A warning beacon with a sounder hangs upside down beneath each of two opposite corners of a rail cart, and needs something to hang from. The beacon weighs 0.37 kg, has a foot 124 mm across and 3 mm thick, and is held by three M5 x 10 screws on a 55 mm radius, one of them pointing toward the cart's end. Its axis lies 70 mm from the end plate's inner face and 75 mm from the girder's wall, which meet at a right angle. The foot's face is 98 mm below the deck. Screws can only be driven from below. The cart jolts when it meets its track stops, and the place is dusty. Sixty are made a year.

The corner offers two walls at right angles, so a flat plate welded along two edges is enough, with no bracket or gusset. Making it 140 x 150 mm puts the beacon's axis in its middle and lets it reach both walls. The foot's 62 mm radius stays inside the edges.

The plate is 10 mm S355, far more than 0.37 kg asks. The thickness serves the threads: M5 tapped straight into it holds over 7 mm, 1.4 diameters, so the screws go in from below and need no nuts above. Medium thread locker keeps them from working loose when the cart jolts.

It is laser cut without the three holes, which are drilled 4.2 mm and tapped in a jig: a laser cuts so small a hole poorly in 10 mm plate and hardens its wall. The corners are cut off by 12 mm, which clears the upright weld where end plate and girder meet.

CAD program (FreeCAD, mm):

```python
"""Beacon shelf, drawn upside down: Z is the beacon's axis, its foot lies on Z = 10, and X points to the cart's end."""

import math
import FreeCAD as App
import Part
from FreeCAD import Vector

PLATE = 10
BEACON_SCREW_R = 55
SHELF_L, SHELF_W = 140, 150
BEACON_HOLES = [(BEACON_SCREW_R * math.cos(a), BEACON_SCREW_R * math.sin(a)) for a in (k * math.tau / 3 for k in range(3))]
length = SHELF_L
width = SHELF_W
thickness = PLATE
corner = 12
holes = BEACON_HOLES
d = 5

x, y = length / 2, width / 2
outline = Part.makePolygon([
    Vector(-x + corner, -y, 0),
    Vector(x - corner, -y, 0),
    Vector(x, -y + corner, 0),
    Vector(x, y - corner, 0),
    Vector(x - corner, y, 0),
    Vector(-x + corner, y, 0),
    Vector(-x, y - corner, 0),
    Vector(-x, -y + corner, 0),
    Vector(-x + corner, -y, 0),
])
part = Part.Face(outline).extrude(Vector(0, 0, thickness))
part = part.cut([Part.makeCylinder(d / 2, thickness + 2, Vector(hx, hy, -1)) for hx, hy in holes])

result = part
Part.show(result)
```
